- Back of a 3 kV pulse generator; holds its connectors.
- Datum: outer face; x from centreline, z from bench.
- Case opening: 293.4 mm wide at z 73, z 13 to 134, sides leaning in 3.5° below and 1.5° above. Rims 2.7 mm thick, with room behind that runs 2 mm past the opening's edge and is 6.6 mm deep, at x -67.5, -38.3, 20, 80. Case ribs back the panel's top and bottom edges, 3 mm behind the outer face, at x -90, -15, 40, 90. Feet fill the lower corners up to z 20.5, from x ±102 at the bench; their inner faces lean outward 4°.
- M4 threads at x ±140, z 72.5, starting 5.5 mm behind the outer face.
- Six sockets: z 117, x -63, -44.8, -31.8; z 32.5, x -72, -44.8, -31.8. Knurled seat 6.1 × 7 mm, collar 8 × 1.5, barrel 20 long. 8 mm plug shrouds pass; mouths 15 to 25 mm deep.
- Mains inlet at (-106.5, 71.5), body 33 × 25, screws 40 mm apart, flange 10 mm behind the face. Fuse holder at (-106, 108), screws 10 apart.
- Label 81 × 45.5 mm at (86, 45.7).
- Plugs 30 N, cord 50 N, both ways.
- 1,500 yearly.

Sockets at up to 3 kV make this panel an insulator first, so it is moulded in PC-ABS V0 with the wells in one piece with the 3 mm plate.

- Socket mouths lie 21 mm deep. The wells taper from 11 mm to about 9.5 mm at the floor, leaving room round the 8 mm shroud.
- Sleeves run 12 mm past the seats. Between a pair's soldered ends, the path is 12 + 1.7 + 3 + 1.7 + 12 = 30.4 mm.
- Four full-height ribs, 1.8 mm thick, reach 1.7 mm behind each rim. Two stand among the ports, where plugs pull.
- The inlet sits on two 7 mm bosses. At 50 N, each screw holds 25 N.
- Screw heads sink into 3 mm pockets with a 2.5 mm floor behind.
- The edge keeps 0.7 mm clear of the opening, and the label lies in a 0.4 mm recess.

Wells, ribs and bosses all point along the mould's pull.

The model, in FreeCAD:

```python
"""Rear panel, drawn flat: y is the height above the bench, the outer face is z = 0 and the case's inside lies at -z."""

import FreeCAD as App
import Part
from FreeCAD import Vector
from math import radians, sin, sqrt, tan

wall, rib = 3, 1.8
seam = 73
belly, belly_y, bow_r = 155, 118, 1450
upper_lean, lower_lean, end_lean = 1.5, 3.5, 0.6
rim, rear_sill, rear_head = 3.5, 13, 134
hook_xs, hook_l, hook_h, hook_play = (-67.5, -38.3, 20, 80), 6, 2, 0.3  # the panel's ribs hook behind both rims
foot_in = 102
foot_h = 20.5
foot_r = 2.5
foot_in_lean = 4
panel_gap = 0.7
screw_x, screw_z, pocket_x, pocket_h, pocket_floor = 140, 72.5, 133.3, 12, 2.5
inlet_at, inlet_window, inlet_bevel = (-106.5, 71.5), (32, 23, 6.5), 2.5
inlet_pitch, inlet_stand = 40, 7
fuse_at = (-106, 108)
fuse_screw_pitch = 10
port_d, pair_x, pair_pitch, neck = 11, -38.3, 13, 7
mouth_l, mouth_step = 8, 0.3
ports = {117: -63, 32.5: -72}  # each port's height, and the x of its single socket
port_spots = [(x, z) for z, single in ports.items() for x in (single, pair_x - pair_pitch / 2, pair_x + pair_pitch / 2)]
sign_x, sign_size, sign_h = -12.6, 12.5, 0.4
label_at, label_size, label_t = (86, 45.7), (81, 45.5, 3), 0.2
barrel_l = 20
collar_h = 1.5
seat_d = 6
seat_l = 7
port_l = 21 + barrel_l + collar_h  # out of a finger's reach
sleeve_wall = 2
port_hood = 12
neck_l = 18  # a wall stays between the 3 kV pair


def slope(angle):
    return tan(radians(angle))


def half_width(y):
    return belly - bow_r + sqrt(bow_r**2 - (y - belly_y) ** 2)


def both(x, y):
    return [(-x, y), (x, y)]


def rounded(corners):
    """A face on XY with the given corners, each (x, y, radius)."""
    points = [Vector(x, y, 0) for x, y, _ in corners]
    bends = []
    for i, (_, _, radius) in enumerate(corners):
        corner = points[i]
        back = (points[i - 1] - corner).normalize()
        ahead = (points[(i + 1) % len(points)] - corner).normalize()
        half_angle = back.getAngle(ahead) / 2
        inward = (back + ahead).normalize()
        setback = radius / tan(half_angle)
        bends.append((corner + back * setback, corner + inward * (radius / sin(half_angle) - radius), corner + ahead * setback))
    edges = []
    for i, bend in enumerate(bends):
        if corners[i][2]:
            edges.append(Part.Arc(*bend).toShape())
        edges.append(Part.LineSegment(bend[2], bends[(i + 1) % len(bends)][0]).toShape())
    return Part.Face(Part.Wire(edges))


def rounded_rectangle(at, width, height, radius):
    x, y = at
    w, h = width / 2, height / 2
    return rounded([(x - w, y - h, radius), (x + w, y - h, radius), (x + w, y + h, radius), (x - w, y + h, radius)])


def rectangle(at, z, width, height):
    x, y = at
    w, h = width / 2, height / 2
    points = [Vector(x - w, y - h, z), Vector(x + w, y - h, z), Vector(x + w, y + h, z), Vector(x - w, y + h, z)]
    return Part.makePolygon(points + points[:1])


def drafted_block(at, z, width, height, depth, taper):
    """A block that narrows on all sides from its rectangle at z down."""
    inset = 2 * depth * slope(taper)
    return Part.makeLoft([rectangle(at, z, width, height), rectangle(at, z - depth, width - inset, height - inset)], True, True)


def boss(at, z, height, d, taper=1):
    """A drafted round boss, d across at its free end."""
    return Part.makeCone(d / 2 + abs(height) * slope(taper), d / 2, abs(height), Vector(*at, z), Vector(0, 0, height))


def cored(at, z, length, d):
    """A moulded hole, d across at half its depth, that narrows from its mouth at z."""
    rise = abs(length) / 2 * slope(end_lean)
    return Part.makeCone(d / 2 + rise, d / 2 - rise, abs(length), Vector(*at, z), Vector(0, 0, length))


def sleeves(spots, d, well_l, hood_l, grow=0, necks=()):
    """The wells that the sockets stand in; grown by a wall, the sleeves round them."""
    solids, cores = [], []
    for at in spots:
        solids.append(boss(at, 0, -well_l - grow, d - 2 * mouth_step + 2 * grow - 2 * well_l * slope(end_lean), end_lean))
        if grow:
            solids.append(boss(at, -well_l, -seat_l - hood_l, seat_d + 2 * grow, end_lean))
            cores.append(cored(at, -well_l - seat_l - hood_l, hood_l, seat_d + 0.4))
        else:
            solids.append(boss(at, 0, -mouth_l, d - 2 * mouth_l * slope(end_lean), end_lean))
            solids.append(Part.makeCylinder(seat_d / 2, well_l + seat_l, Vector(*at, -well_l - seat_l)))
    for at in necks:
        solids.append(drafted_block(at, 0, pair_pitch, neck + 2 * grow, well_l + grow if grow else neck_l, 1))
    body = solids[0].multiFuse(solids[1:])
    if cores:
        body = body.cut(cores)
    return body.removeSplitter()


def port_sleeves(grow=0):
    return sleeves(port_spots, port_d, port_l, port_hood, grow, [(pair_x, z) for z in ports])


def raised(points, at):
    """A polygon that stands on the panel's face."""
    corners = [Vector(at[0] + x, at[1] + y, 0) for x, y in points]
    return Part.Face(Part.makePolygon(corners + corners[:1])).extrude(Vector(0, 0, sign_h))


def make_rear_panel():
    half = half_width(0) - rim - panel_gap
    sill, head = rear_sill + panel_gap, rear_head - panel_gap
    notch_x = foot_in + foot_h * slope(foot_in_lean) - panel_gap
    notch_top = foot_h + panel_gap
    side = [
        (notch_x, sill, 1.5),
        (notch_x, notch_top, foot_r + panel_gap),
        (half - (seam - notch_top) * slope(lower_lean), notch_top, 1.5),
        (half, seam, 0),
        (half - (head - seam) * slope(upper_lean), head, 1.5 + panel_gap),
    ]
    face = rounded(side + [(-x, y, radius) for x, y, radius in side[::-1]])
    panel = face.extrude(Vector(0, 0, -wall))

    # screw pockets
    backing = face.translated(Vector(0, 0, -wall)).extrude(Vector(0, 0, -pocket_floor))
    backing_h = pocket_h + 2 * pocket_floor
    floors = []
    for x, y in both(pocket_x - pocket_floor + 10, screw_z):
        block = Part.makeBox(20, backing_h, pocket_floor, Vector(x - 10, y - backing_h / 2, -wall - pocket_floor))
        floors.append(backing.common(block))
    panel = panel.multiFuse(floors).removeSplitter()
    panel = panel.cut([drafted_block(at, 0, 20, pocket_h, wall, 3) for at in both(pocket_x + 10, screw_z)])
    panel = panel.cut([Part.makeCylinder(4.5 / 2, 2 * wall, Vector(*at, -2 * wall)) for at in both(screw_x, screw_z)])

    # inlet window
    panel = panel.cut(rounded_rectangle(inlet_at, *inlet_window).extrude(Vector(0, 0, -wall)))
    window_edges = [
        e
        for e in panel.Edges
        if abs(e.CenterOfMass.z) < 0.01 and (e.CenterOfMass - Vector(*inlet_at, 0)).Length < inlet_pitch / 2
    ]
    panel = panel.makeChamfer(inlet_bevel, window_edges)

    # screw bosses of the inlet and the fuse
    stands = [(x + s * pitch / 2, y) for (x, y), pitch in ((inlet_at, inlet_pitch), (fuse_at, fuse_screw_pitch)) for s in (-1, 1)]
    panel = panel.multiFuse([boss(at, -wall, -inlet_stand, 6) for at in stands])
    panel = panel.cut([cored(at, -wall - inlet_stand, inlet_stand, 2.4) for at in stands])

    # ribs
    rib_l = rear_head - rear_sill + 2 * (hook_h - hook_play)
    panel = panel.multiFuse([drafted_block((x, (rear_sill + rear_head) / 2), -wall, rib, rib_l, hook_l, 1) for x in hook_xs])

    panel = panel.fuse(port_sleeves(sleeve_wall)).removeSplitter()
    panel = panel.cut(port_sleeves())

    label = rounded_rectangle(label_at, label_size[0] + 1.2, label_size[1] + 1.2, label_size[2] + 0.6)
    panel = panel.cut(label.extrude(Vector(0, 0, -2 * label_t)))

    signs = []
    for z in ports:  # raised shock warnings
        at = (sign_x, z - sign_size / 2)
        triangle = raised([(-sign_size / 2, 0), (sign_size / 2, 0), (0, sign_size)], at)
        opening = raised([(1.6 - sign_size / 2, 1), (sign_size / 2 - 1.6, 1), (0, sign_size - 2.2)], at)
        signs.append(triangle.cut(opening))
        signs.append(raised([(0, 1.8), (1.3, 6), (0, 5.4), (0.5, 8), (-0.2, 8), (-1.1, 4.2), (0.1, 4.7), (-0.7, 3.2)], at))
    return panel.multiFuse(signs).removeSplitter()


result = make_rear_panel()
Part.show(result)
```
